Each leg strut of a drone meets its ground skid at a right angle, and this joint has to hold both tubes so that neither slides nor turns. The skid is a 20 mm carbon tube that runs straight through; the strut, 16 mm, ends 18 mm from the skid's axis. Both have 1 mm walls. A bad landing can put the whole 171 N weight on one joint, and as the strut leans 20° from vertical, 58 N of that acts across it. The skid's axis is 20 mm above the ground, which the joint mustn't touch. It gets wet and muddy, is assembled with hand tools, and 2,000 are wanted a year.

Thin carbon tubes are better clamped all round than drilled, so this is a split clamp for both, moulded in PA6-GF30. Core pins form the two bores, which are then reamed to size.

The skid passes through a 38 mm long sleeve. With 2.5 mm walls this is 25 mm across, so it stays 7.5 mm off the ground. The branch reaches 42 mm from the skid's axis and holds 24 mm of strut.

One slit, 1.2 mm wide at the skid's axis and wider toward the mouth, opens both clamps. Two M3 screws in ears close the branch. A third crosses the neck 14 mm from the skid's axis, in the gap between the two tubes, and closes the sleeve.

The sleeve is bored 0.03 mm under its tube and the branch 0.2 mm over, so the skid is gripped first. Hexagonal pockets hold the nuts, so no spanner is needed.

CAD program (CadQuery, mm):

```python
"""Square tee."""

from math import radians, sqrt, tan
import cadquery as cq

DRAFT, FINE_DRAFT = 1, 0.6
M3_CLEAR = 3.4
SKID_D = 20
STRUT_D = 16
TEE_WALL, TEE_RUN, TEE_SLIT, TEE_EAR_AT, TEE_EAR_R, TEE_EAR_HALF = 2.5, 38, 1.2, 13, 4.5, 6
SQUARE_BRANCH, TEE_SCREW_BACK, NECK_AT, NECK_HALF = 42, 7, 14, 10.6
RUN_GRIP, BRANCH_PLAY = 0.03, 0.2  # the run is under its tube and the branch over, so that the run grips first
NUT_AF = 5.5
NUT_H = 2.4


def slope(angle):
    return tan(radians(angle))


def peg(d, at, end):
    """A drafted round boss along y, d across at y = 0."""
    h = abs(end)
    x, z = at
    return cq.Workplane(obj=cq.Solid.makeCone(d / 2, d / 2 - h * slope(DRAFT), h, cq.Vector(x, 0, z), cq.Vector(0, end / h, 0)))


run, length = SKID_D, SQUARE_BRANCH
outer = run / 2 + TEE_WALL
screw_x = length - TEE_SCREW_BACK
tee_screws = [(screw_x, -TEE_EAR_AT), (screw_x, TEE_EAR_AT)]
# The screw that closes the run: it crosses the branch beyond the end of that tube.
neck_screw = (NECK_AT, 0)

# The run lies along z, the branch along x and the screws along y, with their heads toward -y.
tee = (
    cq.Workplane("XZ")
    .polyline([(0, -TEE_RUN / 2), (outer - 0.6, -TEE_RUN / 2), (outer, 1.5 - TEE_RUN / 2), (outer, TEE_RUN / 2 - 1.5), (outer - 0.6, TEE_RUN / 2), (0, TEE_RUN / 2)])
    .close()
    .revolve(360, (0, 0, 0), (0, 1, 0))
)
tee = tee.union(cq.Workplane("YZ").circle(STRUT_D / 2 + TEE_WALL - 0.1).extrude(length))

for at in tee_screws:
    for y in (-TEE_EAR_HALF, TEE_EAR_HALF):
        tee = tee.union(peg(2 * TEE_EAR_R, at, y))

ear_w, ear_l = 2 * (TEE_EAR_R - 0.3), 2 * TEE_EAR_AT
inset = 2 * TEE_EAR_HALF * slope(DRAFT)
for h in (TEE_EAR_HALF, -TEE_EAR_HALF):
    web = (
        cq.Workplane("XZ", origin=(screw_x, 0, 0))
        .rect(ear_w, ear_l)
        .workplane(offset=h)
        .rect(ear_w - inset, ear_l - inset)
        .loft(ruled=True)
    )
    tee = tee.union(web)

for y in (-NECK_HALF, NECK_HALF + NUT_H):
    tee = tee.union(peg(2 * TEE_EAR_R + 0.4, neck_screw, y))

tee = tee.cut(cq.Workplane("YZ").circle((STRUT_D + BRANCH_PLAY) / 2).extrude(length + 1))
tee = tee.cut(cq.Workplane("XY").circle((run - RUN_GRIP) / 2).extrude(TEE_RUN / 2 + 1, both=True))

# The slit that lets two screws close the branch on its tube, and the third the run on the other.
spread = 2 * (length + 1) * slope(FINE_DRAFT)
slit = (
    cq.Workplane("YZ")
    .rect(TEE_SLIT, 56)
    .workplane(offset=length + 1)
    .rect(TEE_SLIT + spread, 56 + spread)
    .loft(ruled=True)
)
tee = tee.cut(slit)

for (x, z), head, nut in [(at, TEE_EAR_HALF, TEE_EAR_HALF) for at in tee_screws] + [(neck_screw, NECK_HALF, NECK_HALF + NUT_H)]:
    nut_end = cq.Workplane("XZ", origin=(x, nut, z))
    tee = tee.cut(nut_end.circle(M3_CLEAR / 2).extrude(nut + head))
    tee = tee.cut(nut_end.polygon(6, 2 * (NUT_AF + 0.1) / sqrt(3)).extrude(NUT_H))

result = tee
```
